- Tyre for the driven wheel of a light robot car, used on hard floors and short carpet.
- The axle runs 32.5 mm above the floor.
- Rim: 51 mm diameter, from 12 mm inboard to 12.5 mm outboard of the tyre's middle. Two ribs of 57 mm diameter stand on it, 9.1 to 10.3 mm either side of the middle.
- Each wheel carries 2.5 N with the car loaded and 1.6 N with it empty, and can put out 0.08 N m.
- Room: the car's deck edge is 17 mm inboard of the middle, and 21 mm is free outboard. Beside the wheel a motor bracket stands out past the deck edge, to 15.1 mm from the middle. Its screw heads reach to 12.7 mm from the middle, all within 24.6 mm of the axle. The nearest deck corner is 36 mm from the axle.
- Must be replaceable by hand, without glue, and fit either side.
- 40,000 a year.

Full torque pushes with 80 / 32.5 = 2.5 N at the floor. Under the loaded car's 2.5 N that needs a friction coefficient of 1.0, which points to soft rubber and a clean, dry floor. Under the empty car's 1.6 N it would need 1.5, which rubber can't be counted on to give, so there the wheels spin before the motors stall. Natural rubber also stretches far enough to go on by hand.

The axle height sets 65 mm diameter. A width of 26 mm leaves 4 mm to the deck and 2.1 mm to the motor bracket. The bracket's screw heads reach 0.3 mm past the tyre's inboard face, but inside its bore. The beads have a 49.9 mm bore, so they grip the rim with 2% stretch and sit outside its ribs. Getting a bead over a rib takes 14%, easy for this rubber.

Between the beads the tyre is a hollow arch 2.5 mm thick at the crown, so it gives a little on the floor. Three grooves run round it, and 25 rows of chevrons cross it at 8.2 mm pitch to give edges for carpet. At least 1.3 mm of rubber stays under the middle groove. The tread is moulded by segments that draw back outward.

The part in CadQuery (millimetres):

```python
"""Tyre."""

import cadquery as cq

SIDES = (1, -1)  # the tyre's two sides, +z and -z along the axle
TYRE_D, TYRE_W, TYRE_WALL = 65, 26, 2.5
SHOULDER_R, SHOULDER_Z, SIDEWALL_R = 31.5, 10.8, 29
BEAD_Z, BEAD_STRETCH = 10.3, 0.55
TREAD_ROWS, GROOVE_W, GROOVE_DEPTH, GROOVE_Z, CHEVRON_RISE, CHEVRON_W = 25, 1.4, 1.2, 7, 3.6, 2.2
RIM_R = 25.5

r, bead_r, half = TYRE_D / 2, RIM_R - BEAD_STRETCH, TYRE_W / 2
floor = r - GROOVE_DEPTH
tyre = (
    cq.Workplane("XZ")
    .moveTo(SIDEWALL_R, BEAD_Z)
    .lineTo(bead_r, BEAD_Z)
    .lineTo(bead_r, half - 0.7)
    .lineTo(bead_r + 1.5, half)
    .lineTo(SIDEWALL_R, half)
    .radiusArc((SHOULDER_R, SHOULDER_Z), 2.6)
    .threePointArc((r, 0), (SHOULDER_R, -SHOULDER_Z))
    .radiusArc((SIDEWALL_R, -half), 2.6)
    .lineTo(bead_r + 1.5, -half)
    .lineTo(bead_r, -half + 0.7)
    .lineTo(bead_r, -BEAD_Z)
    .lineTo(SIDEWALL_R, -BEAD_Z)
    .threePointArc((r - TYRE_WALL, 0), (SIDEWALL_R, BEAD_Z))
    .close()
    .revolve(360, (0, 0), (0, 1))
)
grooves = (
    cq.Workplane("XZ")
    .pushPoints([(x + TYRE_WALL / 2, z) for x, z in ((floor, 0), (floor - 0.3, GROOVE_Z), (floor - 0.3, -GROOVE_Z))])
    .rect(TYRE_WALL, GROOVE_W)
    .revolve(360, (0, 0), (0, 1))
)
tyre = tyre.cut(grooves)

# One row of the tread: a chevron, and a straight groove over each shoulder
a, w = CHEVRON_RISE / 2, CHEVRON_W / 2
row = (
    cq.Workplane("YZ")
    .workplane(offset=floor + 0.1)
    .polyline([(a + w, 0), (w - a, GROOVE_Z), (-a - w, GROOVE_Z), (a - w, 0), (-a - w, -GROOVE_Z), (w - a, -GROOVE_Z)])
    .close()
    .extrude(TYRE_WALL)
)
for s in SIDES:
    row = row.union(
        cq.Workplane("XZ", origin=(0, CHEVRON_RISE / 2, 0))
        .polyline([
            (floor - 0.2, s * GROOVE_Z),
            (r + 1, s * GROOVE_Z),
            (r + 1, s * (half + 1)),
            (SIDEWALL_R - 0.3, s * (half + 1)),
            (SHOULDER_R - 1, s * SHOULDER_Z),
        ])
        .close()
        .extrude(CHEVRON_W / 2, both=True)
    )
tread = (
    cq.Workplane("XY")
    .polarArray(0, 180 / TREAD_ROWS, 360, TREAD_ROWS)
    .eachpoint(lambda loc: row.val().moved(loc))
)

result = tyre.cut(tread)
```
